The cast-iron base of a laboratory turntable has an opening, 124 mm wide and 84 mm high, through which an encoder and a slip ring are changed. One part a year is needed to close it and to carry a circuit board of 96 × 56 × 1.6 mm on its inner side, centred on the opening, with 3.2 mm holes on an 86 × 46 mm pattern. Around the opening is a flat at least 160 mm wide and 116 mm high, with 3 mm root radii along top and bottom and four M4 threads on a 138 × 98 mm pattern about the same centre; the room is dry apart from occasional saline splashes, and the only load is the board's weight.

With almost no load, a flat plate is enough. I cut it by laser from 2 mm mild steel, 150 × 110 mm, and paint it against splashes. It overlaps the opening by 13 mm all round and just fits between the root radii, which leave 110 mm of flat.

Four 4.5 mm holes take the M4 screws. They stand 7 mm outside the opening and 6 mm inside the plate's edge.

The board sits on pressed-in standoffs, so none of its screws shows outside. Their four 4.2 mm holes are reamed after cutting, because a laser's edge is too rough for a press fit. With 14 mm free on every side, the board passes through the opening together with the hatch, and can be worked on at the bench.

CAD program (FreeCAD, mm):

```python
"""Hatch. It carries the interface board; encoder and slip ring are changed through the opening that it closes."""

import FreeCAD as App
import Part
from FreeCAD import Vector

CLEAR = {3: 3.4, 4: 4.5, 5: 5.5, 6: 6.6, 8: 9, 10: 11, 12: 13.5}
HATCH = (150, 110, 2)
HATCH_SCREWS = (138, 98)
BOARD_HOLES = (86, 46)
STANDOFF = (4.2, 8)


def corners_of(length, width, x=0, y=0):
    return [(x + a * length / 2, y + b * width / 2) for a, b in ((1, 1), (-1, 1), (-1, -1), (1, -1))]


def drilled(shape, d, depth, points):
    holes = [Part.makeCylinder(d / 2, depth, Vector(x, y, 0)) for x, y in points]
    return shape.cut(holes)


hatch = Part.makeBox(*HATCH, Vector(-HATCH[0] / 2, -HATCH[1] / 2, 0))
upright = [e for e in hatch.Edges if abs(e.CenterOfMass.z - HATCH[2] / 2) < 1e-6]
hatch = hatch.makeFillet(4, upright)
for size, places in ((CLEAR[4], HATCH_SCREWS), (STANDOFF[0], BOARD_HOLES)):
    hatch = drilled(hatch, size, HATCH[2], corners_of(*places))

result = hatch
Part.show(result)
```
